- Job: the floor of a miniature table-football game. It spaces the side walls, keeps the frame square and lets a scored ball drop to the desk.
- Datum: centre of the top face, x along the game, z up. The desk is at z = −6.8.
- Side walls: 5.4 mm thick, inner faces at y = ±51.2. Their feet may be cut away by up to half their thickness to seat the base.
- End caps: 0.8 mm flanges run underneath, on the desk, from the ends in to x = ±97. Bends inside the caps limit the base to x = ±100.9.
- Goals: centred at x = ±89.3, 13 mm long, legs' inner faces at y = ±13.9, feet glued down out to y = ±27.
- Moulded ramps: glued on from x = ±55 outward. Their toes are 1.2 mm thick and must end flush with z = 0.
- Ball: 8 mm, steel.
- Load: 20 N sideways on a goal, 21 mm above its feet.
- Indoors, dry. 100,000 a year.

The flange below and the top face above leave exactly 6 mm, a stock fibreboard thickness, so the sheet needs no thinning. The base is 201.8 x 107.4 mm. That puts 2.5 mm of each long edge inside a wall, just under half the wall's thickness, and the edges set the width of the frame.

It is routed in one set-up, with every cut from the top. Both ends are lowered by 1.2 mm from x = 55, so the ramps' toes finish flush and the ball meets no step. The goals' feet stand on the same lowered floor.

Under each goal a 13.8 x 28 mm opening goes right through. It is 0.2 mm wider than the space between the legs and leaves the flat of the feet fully supported. A ball on the desk has its middle 2.8 mm below the top face, so it can't roll back out. The 3 mm corner radii admit a cutter of up to 6 mm, and 4.7 mm of board remains behind each opening.

The model, in CadQuery:

```python
"""Base. Top face on z = 0."""

import cadquery as cq

LENGTH = 205
WIDTH = 115
CAP_T = 0.8  # sheet, and inside radius of its bends
CAP_BEND = 2 * CAP_T
WALL_T = 5.4
SIDE_PLAY = 0.1
WALL_L = LENGTH - 2 * CAP_BEND
WALL_OUT = WIDTH / 2 - CAP_T - SIDE_PLAY
WALL_IN = WALL_OUT - WALL_T
REBATE = 2.5  # along the foot of each wall; the base bottoms in it and so spaces the walls
BASE_T = 6
BASE_L, BASE_W = WALL_L, 2 * (WALL_IN + REBATE)
STEP_X, STEP = 55, 1.2  # both ends are lowered to take the wedges flush
PIT_W, PIT_R = 28, 3  # opening under each goal
GOAL_X = 89.3
GOAL_DEPTH = 13
WINDOW_L = GOAL_DEPTH + 0.8

windows = (
    cq.Workplane("XY")
    .pushPoints([(-GOAL_X, 0), (GOAL_X, 0)])
    .rect(WINDOW_L, PIT_W)
    .extrude(-BASE_T)
    .edges("|Z")
    .fillet(PIT_R)
)

base = (
    cq.Workplane("XY")
    .rect(BASE_L, BASE_W)
    .extrude(-BASE_T)
    .pushPoints([(-(BASE_L / 2 + STEP_X) / 2, 0), ((BASE_L / 2 + STEP_X) / 2, 0)])
    .rect(BASE_L / 2 - STEP_X, BASE_W)
    .cutBlind(-STEP)
    .cut(windows)
)

result = base
```
